- Seven of these are stacked in a cryopump's coldest array, at 10 to 20 K. Outer surfaces freeze nitrogen and argon. Undersides carry charcoal for hydrogen, which the other gases must not reach directly.
- Spacing: 13 mm from plate to plate.
- The array's top plate lies one spacing above the first tier. It has the same skirt, and covers the tiers' open centres but for four 8 mm holes for the combs.
- Held by four upright combs, 90° apart. Each comb is 7.5 mm wide. It goes up inside the stack with its outer edge at radius 29.8 mm, then moves 3.2 mm outward. Its slots, 1.6 mm high, then reach from radius 29.8 to 33 mm and take the plate's inner edge.
- Charcoal granules, 1.5 mm thick, are glued on from radius 34 mm outward.
- Louvres above shade a circle 134 mm across; the plate must stay within it.
- The whole array should cool within 90 minutes, and its stage of the cold head gives 15 W at the very most.
- The pump's tooling budget is 50,000 euros in all.
- 2,800 a year.

What matters most is hiding the charcoal. Each tier is a ring with a flat inner part and a skirt that falls 13 mm, exactly the spacing. Its rim ends level with the flat of the tier below, so, but for the charcoal's thin edge at the rim and the small comb holes in the top plate, gas arriving from above or level meets bare metal first and only reaches the charcoal after a bounce.

The flat runs out to radius 46 mm and the rim to 66.3 mm, inside the louvres' shade. The centre hole is 60 mm, so the combs pass up inside it with 0.2 mm to spare. Once they move out, 3 mm of the flat lies in each slot for solder.

OFHC copper keeps the rim nearly as cold as the combs. A tier carries only its own share of the heat, so 0.5 mm is enough, and it weighs 55 g. At 1 mm the seven would take another 0.38 kg × 77 kJ/kg = 29 kJ to reach 20 K, about half an hour at 15 W.

The open shape, with a 3 mm bend radius, is spun on a simple former instead of pressed in dies, then nickel-plated.

The part in build123d (millimetres):

```python
"""Array tier."""

from build123d import *

TIER_KNEE = 46
TIER_R = 66
TIER_DROP = 13
TIER_BEND = 3
TIER_HOLE = 60
TIER_T = 0.5


def outline(corners):
    """A face through corners (u, v) or (u, v, radius)."""
    with BuildSketch() as sketch:
        Polygon(*[c[:2] for c in corners], align=None)
        for u, v, *r in corners:
            if r:
                fillet(sketch.vertices().sort_by_distance((u, v, 0))[0], r[0])
    return sketch.sketch


hole = TIER_HOLE
knee = TIER_KNEE
rim = TIER_R
drop = TIER_DROP
thickness = TIER_T
bend = TIER_BEND

slant = Vector(rim - knee, -drop).normalized()
out = Vector(-slant.Y, slant.X) * thickness
with BuildPart() as part:
    with BuildSketch(Plane.XZ):
        add(outline([(hole / 2, 0), (knee, 0, bend), (rim, -drop), (rim + out.X, out.Y - drop),
                     (knee + out.X / (1 + slant.X), thickness, bend + thickness), (hole / 2, thickness)]))
    revolve(axis=Axis.Z)

result = part.part
```
